This round lid closes the dust bin of a robot vacuum and lifts off by hand for emptying. Its seat is 120 mm across and 3.8 mm below the deck, with which the lid should be flush. Taking the seat's centre as datum, x right and y forward, three magnets of 8 x 3 mm lie 0.9 mm under the seat at (-47, 18.7), (47, 18.7) and (-18, -43.8). A 10 mm push button comes up to deck level at (0, -44.3) and must stay free. The bin's cover, within x ±41 and y -35 to 57, stands 1.6 mm above the seat. Two ribs on it, at (±34, -13.3), reach 2.0 mm; the lid must hold them down against 1.8 N from a seal. A finger gets under the rear rim. Dry rooms; 200,000 a year.

The lid must stay down against 1.8 N yet lift with one finger, so the magnets do the holding and no hinge or catch is needed. I mould it in ABS, 119 mm across, with a 1.6 mm roof and a 1.2 mm rim. That leaves about 0.4 to 0.5 mm all round in the seat.

Over each magnet, two concentric rings form a seat for a bought M4 steel washer, 9 mm across. The washer is glued in, because the seat is open below and 0.1 mm wider than the washer, and the magnet pulls it downward. The washer's face ends 0.1 mm above the lid's seat, so the rim, not the washer, takes the contact, and the gap to the magnet is 1.0 mm. At about 1.7 N each, the three pull with some 5 N.

The roof's underside is 2.2 mm above the seat. The bin's ribs therefore have 0.2 mm of play before the lid stops them. A 10.9 mm hole leaves 0.45 mm round the button.

The part in OpenSCAD (millimetres):

```openscad
// Lid, right way up. Its origin lies on the floor, 48.2 below the seat's centre; LID_AT, BUTTON_AT and MAGNETS are measured from the robot's middle.

$fn = 96;
eps = 0.01;

WALL = 1.6;
THIN = 1.2;
RIB = 1.1;
FINE_DRAFT = 0.6;
TOP_Z = 52;
LID_AT = [0, -38.7];
LID_R = 59.5;
BUTTON_AT = [0, -83];
BUTTON_D = 10;
BUTTON_GAP = 0.45;
LID_SEAT_Z = 48.2;
MAGNETS = [[-47, -20], [47, -20], [-18, -82.5]];
// steel washers ISO 7089 M4, each drawn down with about 1.7 N
STRIKER_BORE = 4.3;
STRIKER_D = 9;
STRIKER_T = 0.8;
STRIKER_Z = LID_SEAT_Z + 0.1;

under = TOP_Z - WALL;
magnets = [for (m = MAGNETS) m - LID_AT];

function lean(height, angle) = abs(height) * tan(angle);

// Arc that rounds corner p between its neighbours a and b.
function fillet(a, p, b, r, steps = 12) =
    let (
        u = (a - p) / norm(a - p),
        v = (b - p) / norm(b - p),
        half = acos(u * v) / 2,
        centre = p + (u + v) / norm(u + v) * r / sin(half),
        start = p + u * r / tan(half) - centre,
        turn = -sign(cross(u, v)) * (180 - 2 * half)
    )
    [for (i = [0 : steps])
        let (t = turn * i / steps)
        centre + [start[0] * cos(t) - start[1] * sin(t),
                  start[0] * sin(t) + start[1] * cos(t)]];

// A round wall that thins from z0 down to z1, rooted in the plate above z0.
module ring(bore, d, z0, z1) {
    less = lean(z1 - z0, FINE_DRAFT);
    rotate_extrude()
        polygon([
            [bore / 2, z0 + eps], [d / 2, z0 + eps], [d / 2, z0],
            [d / 2 - less, z1], [bore / 2 + less, z1], [bore / 2, z0]
        ]);
}

module shell() {
    seat_in = [LID_R - THIN, LID_SEAT_Z];
    seat_out = [LID_R + 0.05, LID_SEAT_Z];
    top_edge = [LID_R, TOP_Z];
    top_mid = [0, TOP_Z];
    under_mid = [0, under];
    under_edge = [LID_R - THIN - 0.05, under];
    rotate_extrude($fn = 288)
        polygon(concat(
            [seat_in, seat_out],
            fillet(seat_out, top_edge, top_mid, 0.4),
            [top_mid, under_mid],
            fillet(under_mid, under_edge, seat_in, 0.5)
        ));
}

difference() {
    union() {
        shell();
        // Seats for the strikers
        for (m = magnets)
            translate(m) {
                ring(STRIKER_D + 0.1, STRIKER_D + 0.1 + 2 * RIB, under, STRIKER_Z);
                ring(STRIKER_BORE, STRIKER_BORE + 2 * RIB, under, STRIKER_Z + STRIKER_T);
            }
    }
    translate([BUTTON_AT[0] - LID_AT[0], BUTTON_AT[1] - LID_AT[1], under - eps])
        cylinder(d = BUTTON_D + 2 * BUTTON_GAP, h = WALL + 2 * eps);
}
```
